- Core of a robot finger's base, holding the swing gearmotor.
- Datum: centre of the palm face; x forward, y sideways, z to the finger's back.
- Palm, x 0: M2.5 screws at y ±12.6, z −2.1 and −7.9; 1.5 mm dowels at y ±12.9, z 4, 2 deep.
- Motor seat, x 20.3: 2 mm dowels at y ±12.9, z 4, 1.3 deep.
- Plates, 31 wide, at z ±10: M2 screws at y ±12.9; x 2.5 and 17.8 above, x 8 below.
- Gearmotor: axis z 3.3; 10 mm gearhead forward of x 11.8, 8 mm can behind.
- Saddle: presses the gearhead down with 370 N; rests at z 2.8, x 5.5 to 6.5, y within ±8.2; leaves through the +y side at x 4.3 to 15.8, above z 3.6.
- Cable clamp: y ±8.2, x 0.3 to 4.7, below z −1.9.
- Terminal board: 20 wide, x 5.1 to 20.1, top at z −7.2, solder above.
- Fingertip load: 10 N, 162 ahead. Fifteen a year.

Motor above, wiring below and screws on all sides suggest an H: two walls joined by a cradle. It is milled from 6061, with walls and cradle cut from the front.

The walls are 5.1 mm thick, which leaves about 1.5 mm of metal on each side of an M2 thread. They stand 20.8 mm apart, so the 20 mm board fits between them.

The cradle's top lies at z 2.8, just under the motor's axis, so the gearhead can be pressed down from above and the saddle finds a flat to stand on. Its underside at z −2.9 leaves 4.3 mm over the board for solder. Only 1.2 mm of metal remains under the gearhead, but 3.2 mm to either side of the middle it is twice as thick. Taken as a strip 1.2 mm thick and 6.4 mm across, fixed at both edges and as long as the 8.5 mm of gearhead that lie on it, the cradle bends to about 145 MPa under 370 N, half of what 6061 bears.

The cradle stops 5.5 mm short of the palm to make room for the cable clamp. The tip load pulls no palm screw with more than 100 N.

The model, in CadQuery:

```python
"""Base block. The origin is on the finger's swing axis, 34.5 ahead of the brief's datum: the palm face is at x = -34.5."""

import cadquery as cq

PITCH = {2: 0.4, 2.5: 0.45}
DOWEL_L = 4
DOWEL_HOLE = 1.55
PIN_D = 2
PIN_OUT = 1.3
REAM_STOCK, REAM_ROOM = 0.2, 0.5  # the drill is that much smaller than the reamer, and goes that much deeper
FLANGE_Y = 8.1
MOTOR_D = 10
WHEEL_BACK = 4.8
J1_LANE = FLANGE_Y - WHEEL_BACK
BASE_Y = 15.5
PLATE_Z = 10
BASE_BACK = -34.5
SEAT_BACK = -14.2
WALL_Y, SCREW_Y = 10.4, 12.9
OUTER_SCREWS, INNER_SCREWS = (-16.7, -32), (-11.5, -26.5)
PALM_SCREW_Y = 12.6
PALM_SCREWS = (-2.1, -7.9)
DOWEL_Z = 4
WINDOW_X, WINDOW_Z = (-30.2, -18.7), 3.6
CRADLE_BACK, CRADLE_Z = -29, (-2.9, 2.8)
UP = (0, 0, 1)
DOWN = (0, 0, -1)
FORWARD = (1, 0, 0)
BACKWARD = (-1, 0, 0)
BOTH = (1, -1)


def bore(at, way, d, depth):
    """The room of a plain blind hole."""
    return cq.Workplane(cq.Plane(origin=at, normal=way)).circle(d / 2).extrude(depth)


def tapped(at, way, d, length):
    """A blind thread of that length, drilled two pitches deeper."""
    return bore(at, way, d, length).union(bore(at, way, d - PITCH[d], length + 2 * PITCH[d]))


def pin_hole(at, way, length):
    """A blind H7 hole for that length of a dowel."""
    depth = length + 0.1
    return bore(at, way, PIN_D, depth).union(bore(at, way, PIN_D - REAM_STOCK, depth + REAM_ROOM))


def across(x):
    """Workplane (y, z) at x."""
    return cq.Workplane("YZ", origin=(x, 0, 0))


def channel(z0, z1):
    """The rounded room between the walls, from z0 to z1, over the block's whole length."""
    return (
        across(BASE_BACK)
        .center(0, (z0 + z1) / 2)
        .rect(2 * WALL_Y, z1 - z0)
        .extrude(SEAT_BACK - BASE_BACK)
        .edges("|X")
        .fillet(2.1)
    )


BLOCK_HOLES = [*(tapped((x, s * SCREW_Y, PLATE_Z), DOWN, 2, 3.1) for x in OUTER_SCREWS for s in BOTH),
               *(tapped((INNER_SCREWS[1], s * SCREW_Y, -PLATE_Z), UP, 2, 3.1) for s in BOTH),
               *(tapped((BASE_BACK, s * PALM_SCREW_Y, z), FORWARD, 2.5, 4.2) for z in PALM_SCREWS for s in BOTH),
               *(bore((BASE_BACK, s * SCREW_Y, DOWEL_Z), FORWARD, DOWEL_HOLE, DOWEL_L / 2) for s in BOTH),
               *(pin_hole((SEAT_BACK, s * SCREW_Y, DOWEL_Z), BACKWARD, PIN_OUT) for s in BOTH)]

# two walls and the motor's cradle
motor = across(BASE_BACK).center(0, J1_LANE).circle(MOTOR_D / 2).extrude(SEAT_BACK - BASE_BACK)
block = (
    across(BASE_BACK)
    .rect(2 * BASE_Y, 2 * PLATE_Z)
    .extrude(SEAT_BACK - BASE_BACK)
    .cut(channel(CRADLE_Z[1], 2 * PLATE_Z))
    .cut(channel(-2 * PLATE_Z, CRADLE_Z[0]))
    .cut(motor)
)

# room for the cable clamp
block = block.cut(across(BASE_BACK).rect(2 * WALL_Y, 2 * PLATE_Z).extrude(CRADLE_BACK - BASE_BACK))

window = (
    cq.Workplane("XY", origin=(0, 0, WINDOW_Z))
    .center(sum(WINDOW_X) / 2, (MOTOR_D / 2 + BASE_Y) / 2)
    .rect(WINDOW_X[1] - WINDOW_X[0], BASE_Y - MOTOR_D / 2)
    .extrude(PLATE_Z)
)
block = block.cut(window)

for hole in BLOCK_HOLES:
    block = block.cut(hole)

result = block
```
